Hangs a work plate from the end of a turning spindle. Origin on the spindle's axis, at its flange's face; z up, y away from the flange.

- Flange: 92 mm across, with two M12 studs at x = ±27.5 and a 16 mm spigot standing 5 mm proud.
- Work plate: 15 mm steel, top at z = −104, welded on. Its edge has a notch 101 mm wide and 12 mm deep for this part.
- Welded bars, 100 mm long and 22 mm high, stiffen the joint above and below the plate.
- Loads: 300 N of work at y = 235 and 65 N of plate at y = 220, at any angle of the spindle.
- The plate must come off with a spanner, and go back central.
- Workshop air, oily hands. 50 a year.

I cut it from 12 mm plate, which fills the notch's depth, and make it 100 mm wide, half a millimetre short of the notch on each side. It reaches down to z = −141, the foot of the lower bar, so both bars are welded over their full height.

With the work below the spindle, the load bends it most at the flange's edge: 300 × 0.235 + 65 × 0.220 = 85 N m. The section modulus is 100 × 12²/6 = 2400 mm³, which gives about 35 MPa in S235. Half a turn round, the load pulls the lower part off the flange, and the bending runs on up to the studs. Their holes and the spigot's seat leave about 1450 mm³ there, so it sees about 59 MPa, a quarter of the yield stress. Turned a quarter, the same load twists it, at roughly 20 MPa.

Two 13.5 mm holes go over the studs with room to spare, so they can't centre it. A milled seat, 16 mm across and 6 mm deep, fits the spigot and does. The top is arched, 42 mm above the axis, and leaves no square corners to catch a sleeve as the work turns. It is tumbled, then blackened after welding.

CAD program (CadQuery, mm):

```python
"""Hanger, drawn as fitted: the flange's face is at y = -148, and away from the flange is -y."""

import math

import cadquery as cq

PLATE_T = 15
FLANGE_Y = (-148, -134)
SPIGOT_D = 16
SPIGOT_SEAT = 6
STUD_X = 27.5
HANGER_W, HANGER_T, HANGER_TOP, HANGER_R, CLEAT_H = 100, 12, 42, 60, 22
WORK_TOP = -104
CLEAR = {3: 3.4, 4: 4.5, 5: 5.5, 6: 6.6, 8: 9, 10: 11, 12: 13.5}

HANGER_FOOT = WORK_TOP - PLATE_T - CLEAT_H
# where the round top meets the straight sides
SHOULDER = HANGER_TOP - HANGER_R + math.sqrt(HANGER_R**2 - (HANGER_W / 2) ** 2)

result = (
    cq.Workplane("XZ", origin=(0, FLANGE_Y[0], 0))
    .moveTo(-HANGER_W / 2, HANGER_FOOT)
    .lineTo(HANGER_W / 2, HANGER_FOOT)
    .lineTo(HANGER_W / 2, SHOULDER)
    .threePointArc((0, HANGER_TOP), (-HANGER_W / 2, SHOULDER))
    .close()
    .extrude(HANGER_T)
    # stud holes, right through
    .pushPoints([(-STUD_X, 0), (STUD_X, 0)])
    .circle(CLEAR[12] / 2)
    .cutBlind(HANGER_T)
    # spigot seat, in the face against the flange
    .pushPoints([(0, 0)])
    .circle(SPIGOT_D / 2)
    .cutBlind(SPIGOT_SEAT)
)
```
